Landing gear for a toy helicopter: this piece links two skids and carries the cabin. Datum: midway between the skids' seats, at seat level; x left, y aft, z up; mm.

- Seats at x ±38. Each has a slot 5.5 deep and 20 long, open below. The middle of the slot is 1.3 wide, its ends 1.8.
- Cabin belly at z 34.1 along the middle, rising 4.5° to each side, with a floor 1.3 thick. The cabin's two halves close from the sides round an opening 18.2 wide and 15.2 long, centred on the datum.
- A level rib under the belly, at y 11.5, offers 14 of bearing to each side of centre, at z 34.2.
- The belly rises toward the rear and stays nearly level in front.
- Load: 40 N straight down on the rotor's axis, at x 0, y 22, while the rotor is pushed on; it must spring back.
- A child must not be able to fit it backwards.
- 100,000 a year.

I use one curved ABS moulding, 46 mm fore and aft, with a 1.5 mm wall. Ribs 1.4 mm deep run along the inside of the curve. It bends under load: were the load spread evenly fore and aft, about 6 mm at 40 N is expected, with full return, to be tested. About 50 N so spread would leave a set.

A bolster 28 mm wide meets the belly's rib, so the load enters at the bolster's ends and not on the crown. The push comes down 10.5 mm behind the bolster, which therefore bears about 60 N, while the front hook holds the floor down with about 20 N. So the arch's rear half takes up to 60 N, and about 25 N would leave a set in it: as drawn, the arch can't be relied on to spring back, and misses that need. All its inner ribs must be 4.5 mm deep, not 1.4. Then, even with the whole 60 N on the rear half, 30 N at each end of the bolster, 24 mm in from the foot, makes 720 N mm and about 33 MPa, where the ribs as drawn would see about 100 and ABS yields near 43. The return is to be tested with the push at y 22. Two hooks, 18 mm wide, stand through the opening and reach over the floor; the closing halves trap them. Windows in the crown let the mould form the hooks' undersides.

A key on the rear edge rises 1.4 mm into the space under the rising belly. Turned round, it would strike the belly.

Each foot ends in a 1.4 mm blade, gripped by the slot's middle, between two fingers. Their 0.55 mm barbs snap out below the seat.

CAD program (CadQuery, mm):

```python
"""Arch."""

import math
import cadquery as cq

draft = 0.6  # degrees, on ribs, bosses and bores
slope = math.tan(math.radians(draft))
shut_off = 3  # degrees, where steel shuts on steel
play = 0.1  # a side, round what is only laid in
lead_in = 0.3
rib = 1.0
belly_z = 42
seam_draft = 4.5  # degrees, at which roof and belly leave the seam
wall = 1.3
arch_length = 46
track = 76
arch_wall, arch_rib_in, arch_bead = 1.5, 1.4, 0.3
arch_rib_y, arch_rib = 11.5, 1.2
tongue, tongue_finger, tongue_slit, tongue_barb = (1.4, 20, 7.5), 4.5, 1, 0.55
hook_width, hook_y, hook_wall, hook_reach = 18, 7.5, 1.8, 2.5
bolster_width = 28
arch_key = (4, 1.4)  # wide and high, on the crown's rear edge
seat = (6.6, 24, 4.4)
seat_depth = 5.5  # of the slot for the arch's tongue
skid_z = 3.5  # the skid's axis above the ground, from which belly_z, foot_z and arch_top are measured too
foot_z = skid_z + seat[2]
arch_top = belly_z + 0.1  # where its front bead meets the belly
arch_rise = arch_top - arch_bead - arch_wall / 2 - foot_z
foot_x = (track + tongue[0]) / 2  # the arch's outside runs flush into its tongues
arch_radius = ((arch_rise + arch_wall / 2) ** 2 + foot_x**2) / (2 * arch_rise + arch_wall) - arch_wall / 2  # to the middle of the wall


def lean(x):
    """How far roof and belly have drawn in, x from the seam."""
    return x * math.tan(math.radians(seam_draft))


def drafted_box(length, width, z0, z1, at=(0, 0), taper=1):
    """Length by width at z0, narrowing toward z1."""
    return cq.Workplane("XY", origin=(at[0], at[1], z0)).rect(length, width).extrude(z1 - z0, taper=taper)


arch_centre = arch_rise - arch_radius  # the arch's origin lies between its feet
hook_under = arch_top - foot_z + wall + lean(hook_width / 2) + play / 2


def hook_windows(top):
    """Where the mould reaches up through the crown, under the hooks."""
    height = top - (arch_rise - 3)
    spread = 2 * height * math.tan(math.radians(shut_off))
    y = hook_y + hook_reach / 2 + 0.2
    return (
        cq.Workplane("XY", origin=(0, 0, arch_rise - 3))
        .pushPoints([(0, y), (0, -y)])
        .rect(hook_width + 0.6 + spread, hook_reach + 0.4 + spread)
        .extrude(height, taper=shut_off)
    )


catch_z = -seat_depth - play
finger_y = (tongue[1] - tongue_finger) / 2
blade_length = tongue[1] - 2 * (tongue_finger + tongue_slit)


def arch_tongue():
    """Under the left foot: a blade that is pushed into the skid's slot, and at each end a finger whose barb springs out under the seat and holds 30 N"""
    prongs = drafted_box(tongue[0], blade_length, 0, -tongue[2], (track / 2, 0), draft).faces("<Z").edges().chamfer(lead_in)
    for way in (1, -1):
        finger = (
            cq.Workplane("XZ", origin=(foot_x, way * finger_y, 0))
            .polyline([(-1.1, 0), (-0.85, -tongue[2]), (0.1, -tongue[2]), (tongue_barb, catch_z - 0.3), (tongue_barb, catch_z), (-catch_z * slope, catch_z), (0, 0)])
            .close()
            .extrude(tongue_finger / 2, both=True)
        )
        prongs = prongs.union(finger)
    return prongs


end, outer, inner, cant = arch_length / 2, arch_radius + arch_wall / 2, arch_radius - arch_wall / 2, 0.25
w = arch_rib / 2
half = [(arch_rib_y - w - cant, outer), (arch_rib_y - w + cant, outer + arch_bead), (arch_rib_y + w - cant, outer + arch_bead), (arch_rib_y + w + cant, outer),
        (end - arch_rib - 2 * cant, outer), (end - arch_rib, outer + arch_bead), (end - cant, outer + arch_bead), (end, arch_radius),
        (end - cant, inner - arch_rib_in), (end - arch_rib - cant / 2, inner - arch_rib_in), (end - arch_rib - 1.5 * cant, inner),
        (arch_rib_y + w + cant / 2, inner), (arch_rib_y + w, inner - arch_rib_in), (arch_rib_y - w, inner - arch_rib_in), (arch_rib_y - w - cant / 2, inner)]

# two hooks on a web, which the cabin halves close round
hooks = drafted_box(arch_wall, 2 * hook_y - hook_wall, arch_rise - 0.3, hook_under + hook_wall)
for way in (1, -1):
    hooks = hooks.union(drafted_box(hook_width, hook_wall, arch_rise - 1.5, hook_under + hook_wall, (0, way * (hook_y - hook_wall / 2)), draft))
    hooks = hooks.union(drafted_box(hook_width - 2 * play, hook_reach + 1, hook_under, hook_under + hook_wall, (0, way * (hook_y + (hook_reach - 1) / 2))))
# The bolster keeps the cabin's load off the crown. The key clears the belly only at the rear, so the arch fits one way round
hooks = hooks.union(drafted_box(bolster_width, arch_rib, arch_rise - 3, arch_top - foot_z, (0, arch_rib_y)))
hooks = hooks.union(drafted_box(arch_key[0], rib, arch_rise, arch_top - foot_z + arch_key[1], (0, end - rib)))
hooks = hooks.cut(cq.Workplane("XZ", origin=(0, 0, arch_centre)).circle(arch_radius).extrude(arch_length / 2, both=True))

arch = (
    cq.Workplane("YZ")
    .polyline([(y, arch_centre - r) for y, r in half + [(-y, r) for y, r in half[::-1]]])
    .close()
    .revolve(360, (0, arch_centre), (1, arch_centre))
    .intersect(cq.Workplane("XY").box(2 * track, 2 * arch_length, 2 * arch_rise, centered=(True, True, False)))
    .union(arch_tongue())
    .union(arch_tongue().rotate((0, 0, 0), (0, 0, 1), 180))
    .union(hooks)
    .cut(hook_windows(hook_under))
)

result = arch
```
